Half of a hand-held pen that hangs on a force-feedback arm; this half carries the buttons.

Datum: centre of the steel ball at the nose; x toward the tail, z out of the split plane into this half, in mm.
- Ball: 12 across, M3 stud to x = 10. M3 nut, 5.5 across flats, 2.4 thick, from x = 7.3. Pull: 18 N.
- Circuit board: 9.4 wide, 1 thick, x = 16.8 to 57, square to the button row on the +y side, top face 0.6 below the axis.
- Buttons: two rows, 45° either side of z, at x = 21.8 and 28.6. Caps 4.2 square; flanges 5.8 × 5.4, tops 6.25 from the axis, needing 0.4 of outward play.
- Lead: in a rubber sleeve 4.4 across, leaving along −y at x = 23, gripped by both halves.
- ST2.2 screws from the other half at x = 13.3, 62 and 111, entering by 4.5.
- At most 25 thick and 150 long. 150 a year.

A pen split lengthwise lets board, nut, buttons and lead be laid in from the open side. It also gives a flat face to print on, so this half is a PETG print with the split face on the bed.

The body is 18.6 mm across at the buttons, 15.8 mm at the waist and 12.6 mm at the tail, 124 mm from the ball. A 12.4 mm room holds the board's parts and leaves 1.7 mm of wall at the waist. The board's ends rest in notches beyond that room. A second hollow, 10 mm across, lightens the rear.

Each button has a 4.7 mm window, 0.25 mm clear all round. One 13 × 6 mm pocket per row takes both flanges, and its roof 6.65 mm from the axis gives the 0.4 mm of play.

The nut sits in a 5.7 mm hexagon. A 3.8 mm hole squeezes the 4.4 mm sleeve onto the lead. Pilot holes are 1.9 mm, 5.2 mm deep.

The part in build123d (millimetres):

```python
"""Stylus front shell."""

from build123d import *

BALL_D = 12
STYLUS_PROFILE = [(4.6, 3.9), (9, 5.7), (15.5, 8), (22, 9.3), (29.5, 8.8), (37, 7.9), (46, 8.1), (55, 8.7), (66, 8.9), (85, 8.2), (103, 7.2), (124, 6.3)]
STYLUS_LENGTH = STYLUS_PROFILE[-1][0]
TAIL_RECESS_D, TAIL_RECESS_DEPTH = 7.5, 2
STYLUS_ROOMS = [(18.7, 55, 12.4), (68, 106, 10)]  # from, to, diameter
STYLUS_SCREWS = (13.3, 62, 111)
STUD_END, STUD_NUT_AT = 10, 7.3
BUTTONS_AT, BUTTON_SIZE, BUTTON_TOP, BUTTON_SPREAD = (21.8, 28.6), 4.2, 10.4, 45
BUTTON_SEAT = 6.25
BUTTON_FLANGE = (5.8, 5.4, 1)
BUTTON_PLAY = 0.4
LEAD_AT, LEAD_BORE = 23, 3.8
PEN_BOARD_FROM, PEN_BOARD_TO, PEN_BOARD_WIDTH, PEN_BOARD_THICK, PEN_BOARD_TOP = 16.8, 57, 9.4, 1, -0.6
SMALL_PILOT = 1.9
SMALL_PILOT_DEPTH = 5.2
PUSH_FIT = 0.2
UP = (Align.CENTER, Align.CENTER, Align.MIN)


def facing(origin, z_dir, x_dir=None):
    return Plane(origin, x_dir=x_dir, z_dir=z_dir).location


def hexagon(across_flats, rotation=0):
    with BuildSketch(mode=Mode.PRIVATE) as sketch:
        RegularPolygon(across_flats / 2, 6, major_radius=False, rotation=rotation)
    return sketch.sketch


PEN_BOARD = Rot(-BUTTON_SPREAD, 0, 0)  # the board's slant: its z points at the button row on the +y side, its -y at the other row
BUTTON_WAYS = [Pos(x, 0, 0) * Rot(side * BUTTON_SPREAD, 0, 0) for side in (-1, 1) for x in BUTTONS_AT]


def stylus_shell(side):
    """Half of the pen. side: 1 carries the buttons, -1 takes the screws' heads."""
    with BuildPart(mode=Mode.PRIVATE) as shell:
        with BuildSketch() as section:
            with BuildLine():
                Spline(*STYLUS_PROFILE)
                floor = STYLUS_LENGTH - TAIL_RECESS_DEPTH
                Polyline(STYLUS_PROFILE[-1], (STYLUS_LENGTH, TAIL_RECESS_D / 2), (floor, TAIL_RECESS_D / 2 - 1), (floor, 0), (STYLUS_PROFILE[0][0], 0), STYLUS_PROFILE[0])
            make_face()
            fillet(section.vertices().sort_by_distance(STYLUS_PROFILE[-1])[0], 1.3)
        revolve(axis=Axis((0, 0, 0), (side, 0, 0)), revolution_arc=180)
        Sphere(BALL_D / 2, rotation=(0, 90, 0), mode=Mode.SUBTRACT)
        for start, end, diameter in (*STYLUS_ROOMS, (0, STUD_END + 0.6, 3.2)):
            with Locations(facing((start, 0, 0), (1, 0, 0), (0, 1, 0))):
                Cylinder(diameter / 2, end - start, align=UP, mode=Mode.SUBTRACT)
        with BuildSketch(Plane.YZ.offset(STUD_NUT_AT)):
            add(hexagon(5.5 + PUSH_FIT, 30))
        extrude(amount=2.4 + PUSH_FIT, mode=Mode.SUBTRACT)
        # the slanted board lies in a notch at either end of the room
        corners = [(PEN_BOARD * Pos(0, y * (PEN_BOARD_WIDTH + PUSH_FIT) / 2, PEN_BOARD_TOP - PEN_BOARD_THICK / 2 + z * (PEN_BOARD_THICK + PUSH_FIT) / 2)).position for y, z in ((-1, -1), (-1, 1), (1, 1), (1, -1))]
        bearing = [(p.Y, p.Z) for p in (corners[:3] if side > 0 else [corners[2], corners[3], corners[0]])]
        with BuildSketch(Plane.YZ.offset(PEN_BOARD_FROM - PUSH_FIT / 2)):
            Polygon(*bearing, (bearing[-1][0], -side * 10), (bearing[0][0], -side * 10), align=None)
        extrude(amount=PEN_BOARD_TO - PEN_BOARD_FROM + PUSH_FIT, dir=(1, 0, 0), mode=Mode.SUBTRACT)
        with Locations(facing((LEAD_AT, 0, 0), (0, -1, 0), (1, 0, 0))):
            Cylinder(LEAD_BORE / 2, 12, align=UP, mode=Mode.SUBTRACT)
    return shell.part


with BuildPart() as shell:
    add(stylus_shell(1))
    for way in BUTTON_WAYS:
        with BuildSketch(Plane(way)):
            RectangleRounded(BUTTON_SIZE + 0.5, BUTTON_SIZE + 0.5, 1.5)
        extrude(amount=BUTTON_TOP + 1, mode=Mode.SUBTRACT)
    for way in BUTTON_WAYS[::2]:
        with Locations(way * Pos((BUTTONS_AT[1] - BUTTONS_AT[0]) / 2, 0, 0)):
            Box(BUTTONS_AT[1] - BUTTONS_AT[0] + BUTTON_FLANGE[0] + 0.4, BUTTON_FLANGE[1] + 0.6, BUTTON_SEAT + BUTTON_PLAY, align=UP, mode=Mode.SUBTRACT)
    with Locations(*[(x, 0, 0) for x in STYLUS_SCREWS]):
        Cylinder(SMALL_PILOT / 2, SMALL_PILOT_DEPTH, align=UP, mode=Mode.SUBTRACT)

result = shell.part
```
